The operator steers a hanging load of up to 300 kg with both hands on this bar, which is carried by two steel arms whose outer faces stand 217 mm to each side of its middle; the arms' holes will be cut to suit. Bought grips for a 25 mm bar go on its ends, each 120 mm long with a closed end 4 mm thick, and their centres should be 650 to 750 mm apart for a good hold when turning long plates. He may lean on the outer end of one grip with 200 N, and the whole may be no wider than 900 mm; 60 bars are needed a year.

The grips fix the outside at 25 mm, which leaves wall and length to choose.

I take a length of 802 mm. With the grips pushed home, the bar measures 810 mm over their ends, and their centres are 690 mm apart.

The worst bending is at an arm's outer face: 200 N × 188 mm = 37.6 N·m. A 2 mm wall has a modulus of 770 mm³, so the stress is 49 MPa, far below S235's yield. The tube weighs 0.9 kg; a solid bar would weigh 3.1 kg, far out in front of the load.

A straight tube needs only two saw cuts. It has no holes: the arms are welded round it, and the grips hold by their tight fit. It is painted after welding.

The model, in CadQuery:

```python
"""Handlebar."""

import cadquery as cq

BAR_D = 25
BAR_WALL = 2
BAR_L = 802

result = (
    cq.Workplane("YZ")
    .circle(BAR_D / 2)
    .circle(BAR_D / 2 - BAR_WALL)
    .extrude(BAR_L / 2, both=True)
)
```
